We need the front half of a prosthetic thumb, opposite a metal back that carries the loads. Datum: x along the thumb from the flexion axis; z from the gripping side to the back, with that axis at z −4.4. The halves meet at z 9.5.

- **Motor:** 10 mm across, axis at z 9.5, from x 13 to 49. A 5 mm wide lead block reaches 6.9 mm from its axis at the far end. It gets warm.
- **Lead:** 2.2 mm bundle of six loose silicone wires, entering from the root; it must not be pulled at the motor.
- **Back:** 2.3 mm screw holes at x 54 and 60, on the centre line.
- **Bellows:** its cuff, 1.2 mm thick, ends at x 17. Inside it is 16.8 mm wide and spans z 0.2 to 17.8. A 0.8 mm cord is tied round it. It must not slip off when a full swing of the thumb pulls it with 10 N.
- **Grip pad:** rubber, x 36 to 66.6, up to 14.8 mm wide; its edges must not lift.

Outside limits: 20 mm wide, tip before x 70. 40 N on the pad, from the front or the side. 200 a year.

A curved shell with a hollow, a lead saddle and a walled seat would need slides in a mould. At 200 a year I print it in tough resin, standing on its flat seam, and paint it.

The hollow ends at x 50, just past the motor, with side walls of about 1.2 mm. Beyond that the cover is solid, so a push on the pad's outer half goes straight through to the metal back. Two 3 mm holes, 3.4 mm deep, hold glued-in M2 inserts there.

The pad straddles a keel and lies in a rebate that walls it in all round, with 0.1 mm for glue. No edge is left to catch.

At the root the cover steps in by the cuff's 1.2 mm and ends in a bead about 0.7 mm high. The soft cuff could stretch over the bead alone, so the cord binds it between the bead and x 17. A passage 5 mm wide lets the lead in, and a slotted saddle at x 20 takes it on the front wall. The saddle's bore is centred at z 2.8 and its top is at z 3.9, which leaves 0.6 mm between lead and motor there; with the centre at z 3.4 they would touch. Bore and slot are 2.2 mm wide, no less than the bundle, so the saddle alone doesn't clamp it. A narrower slot wouldn't grip six loose wires, which settle two abreast, so the lead is set in the saddle with neutral-cure silicone sealant as the cover goes on. For a repair, it must be cut free before the cover is drawn away.

The model, in build123d:

```python
"""Thumb cover."""

import functools
import math
from bisect import bisect
from itertools import accumulate
from build123d import *

THUMB_ROWS = ((17, 9.6, -1, 19), (30, 9.3, 0, 18.6), (43, 9, 1, 17.8), (53, 8.6, 1.4, 16.6), (62, 7.2, 2, 14), (66.8, 4.6, 3, 11), (68.5, 1.2, 5.5, 7.5))
THUMB_ROOM_ROWS = ((11, 7, 1.6, 16.2), (19, 7, 1.6, 16.2), (25, 8, 1.4, 17.2), (36, 7.9, 3.6, 16.8), (50, 7.6, 4, 15.6))
THUMB_NECK_ROWS = ((-8, 12.4, -2, 22), (8, 11, -1, 21.4), (12.5, 9.6, -1, 19.5), (14.8, 9.1, -0.6, 18.6))  # ends in the bead behind the cuff
COVER_START = 13.8
THUMB_PAD_ROWS = ((36, 2.4, 0.5, 4.5), (37, 3.3, 0, 5), (41, 3.7, -0.2, 5.6), (45, 6.3, -1.7, 8.4), (49.5, 7.3, -2.6, 10.4),
                  (55, 7.4, -2.4, 10.8), (61.5, 6.2, -0.9, 9.2), (65.3, 4, 1, 6.8), (66.6, 1.2, 2.6, 5.6))
THUMB_KEEL_ROWS = ((34, 8.4, 1, 17), (48, 8, 1.6, 16.8), (56, 7.2, 1.8, 15.4), (61, 5.8, 2, 13.6), (64, 3.2, 3.2, 10))  # the pad straddles it
THUMB_SEAM = 9.5
THUMB_PAD_FLOOR = 2.5
THUMB_PAD_RIM = Pos(55, 0, 5) * Rot(0, -5, 0)
THUMB_SCREWS = (54, 60)
BOND = 0.1
LEAD_GRIP = (20, 2.8)
LEAD_D = 2.2
BELLOWS_WALL = 1.2
BELLOWS_FULL = 2.5
ABOVE = (Align.CENTER, Align.CENTER, Align.MIN)
CUT = Mode.SUBTRACT
WRIST = Plane.YZ.location


def polar(radius, angle):
    return radius * math.cos(math.radians(angle)), radius * math.sin(math.radians(angle))


def heading(a, b):
    return math.degrees(math.atan2(b[1] - a[1], b[0] - a[0]))


def contour(*corners):
    """A face bounded, anticlockwise, by arcs (x, y, radius) and their tangents. A negative radius is hollow, 0 is sharp."""
    spans = []
    for (x0, y0, r0), (x1, y1, r1) in zip(corners, corners[1:] + corners[:1]):
        out = Vector(polar(1, heading((x0, y0), (x1, y1)) - math.degrees(math.acos((r0 - r1) / math.hypot(x1 - x0, y1 - y0)))))
        spans.append((Vector(x0, y0) + out * r0, Vector(x1, y1) + out * r1))
    edges = []
    for (a, b), (c, _) in zip(spans, spans[1:] + spans[:1]):
        edges.append(Edge.make_line(a, b))
        if (c - b).length > 1e-6:
            edges.append(Edge.make_tangent_arc(b, b - a, c))
    return Face(Wire(edges))


def oval(y0, y1, z0, z1, above=2.0, below=None, mid=None, count=24):
    """Points at even steps round a section. Fullness 2 is an ellipse, 4 nearly square."""
    mid = (z0 + z1) / 2 if mid is None else mid
    points = []
    for way, high, power in ((1, z1 - mid, above), (-1, z0 - mid, below or above)):
        turns = [k * math.pi / 240 for k in range(241)]
        radii = [(abs(math.cos(t)) ** power + abs(math.sin(t)) ** power) ** (-1 / power) for t in turns]
        fine = [((y0 + y1) / 2 + way * (y1 - y0) / 2 * r * math.cos(t), mid + high * r * math.sin(t)) for r, t in zip(radii, turns)]
        run = [0, *accumulate(map(math.dist, fine, fine[1:]))]
        for k in range(count // 2):
            s = run[-1] * k / (count // 2)
            i = bisect(run, s) - 1
            points.append(tuple(a + (b - a) * (s - run[i]) / (run[i + 1] - run[i]) for a, b in zip(fine[i], fine[i + 1])))
    return points


def blend(rows, count):
    """Rows at even steps, on curves through the given ones that never overshoot."""
    steps = [math.hypot(b[0] - a[0], max(abs(v - u) for u, v in zip(a[1:5], b[1:5]))) for a, b in zip(rows, rows[1:])]
    rates = [[(v - u) / h for u, v in zip(a, b)] for a, b, h in zip(rows, rows[1:], steps)]
    slopes = [rates[0], *([2 * p * q / (p + q) if p * q > 0 else 0 for p, q in zip(a, b)] for a, b in zip(rates, rates[1:])), rates[-1]]
    out = []
    for i in range(count):
        s, k = i * sum(steps) / (count - 1), 0
        while k < len(steps) - 1 and s > steps[k]:
            s, k = s - steps[k], k + 1
        t, h = s / steps[k], steps[k]
        out.append([(1 + 2 * t) * (1 - t) ** 2 * a + t * (1 - t) ** 2 * h * p + t * t * (3 - 2 * t) * b + t * t * (t - 1) * h * q
                    for a, b, p, q in zip(rows[k], rows[k + 1], slopes[k], slopes[k + 1])])
    return out


def hoop(points):
    return Wire([Edge.make_spline([Vector(p) for p in points], periodic=True, parameters=list(range(len(points) + 1)))])


def skin(rows, wall=0.0, count=20):
    """A smooth solid along X through the rows, or the room inside a wall."""
    rows = [(x, y0 + wall, y1 - wall, z0 + wall, z1 - wall, *rest) for x, y0, y1, z0, z1, *rest in rows]
    return Solid.make_loft([hoop([(r[0], y, z) for y, z in oval(*r[1:])]) for r in blend(rows, count)])


def digit(rows, full=2.5):
    return skin([(x, -half, half, z0, z1, full) for x, half, z0, z1 in rows])


def rod(d, z0, z1, at=Location(), mode=Mode.ADD):
    """A round boss, or with mode=CUT a hole, along the z of a frame."""
    with Locations(at * Pos(0, 0, min(z0, z1))):
        Cylinder(d / 2, abs(z1 - z0), align=ABOVE, mode=mode)


def block(xs, ys, zs, at=Location(), r=0.0, mode=Mode.ADD):
    """A block, or with mode=CUT a pocket, between limits; r rounds its upright corners."""
    (x0, x1), (y0, y1), (z0, z1) = sorted(xs), sorted(ys), sorted(zs)
    plan = contour((x0 + r, y0 + r, r), (x1 - r, y0 + r, r), (x1 - r, y1 - r, r), (x0 + r, y1 - r, r))
    extrude(at * Pos(0, 0, z0) * plan, z1 - z0, mode=mode)


def both(width):
    return -width / 2, width / 2


def spot(point, y=0.0):
    return Pos(point[0], y, point[1])


def cuff_hoop(x, inset):
    """The outline of the bellows' cuff at a place along the thumb."""
    _, half, z0, z1 = THUMB_ROWS[0]
    return hoop([(x, y, z) for y, z in oval(inset - half, half - inset, z0 + inset, z1 - inset, BELLOWS_FULL)])


@functools.cache
def thumb_form():
    with BuildPart() as form:
        add(digit(THUMB_NECK_ROWS))
        extrude(Face(cuff_hoop(COVER_START + 0.5, BELLOWS_WALL)), 4, dir=(1, 0, 0))
        add(digit(THUMB_ROWS))
    return form.part


def thumb_saddle(gap=0.0):
    """The thumb pad, or with a gap for the glue the rebate that walls it in all round."""
    grown = lambda rows, by: [(x + by * ((k == len(rows) - 1) - (k == 0)), half + by, z0 - by, z1 + by) for k, (x, half, z0, z1) in enumerate(rows)]
    with BuildPart() as keel:
        add(digit(grown(THUMB_KEEL_ROWS, -gap)))
        block((20, 80), both(30), (-5, THUMB_PAD_FLOOR), mode=CUT)
    with BuildPart() as saddle:
        add(digit(grown(THUMB_PAD_ROWS, gap), 2.3))
        block(both(60), both(30), (gap, 20), THUMB_PAD_RIM, mode=CUT)
        add(keel.part, mode=CUT)
    return saddle.part


with BuildPart() as cover:
    add(thumb_form())
    add(digit(THUMB_ROOM_ROWS, 2.6), mode=CUT)
    block((COVER_START, 80), both(40), (-10, THUMB_SEAM), mode=Mode.INTERSECT)
    block((10, THUMB_ROWS[0][0] - 0.2), both(5), (-2, 4), mode=CUT)  # way of the motor lead
    block(both(3), both(5), (-1.9, LEAD_D / 2), spot(LEAD_GRIP))  # saddle on the front wall, in which sealant holds the lead clear of the motor
    slot = contour((0, 0, LEAD_D / 2), (LEAD_D / 2, 2, 0), (-LEAD_D / 2, 2, 0))  # with the bore as its floor
    extrude(spot(LEAD_GRIP) * WRIST * slot, 2, both=True, mode=CUT)
    add(thumb_saddle(BOND), mode=CUT)
    for x in THUMB_SCREWS:
        rod(3, THUMB_SEAM - 3.4, THUMB_SEAM, Pos(x, 0), CUT)

result = cover.part
```
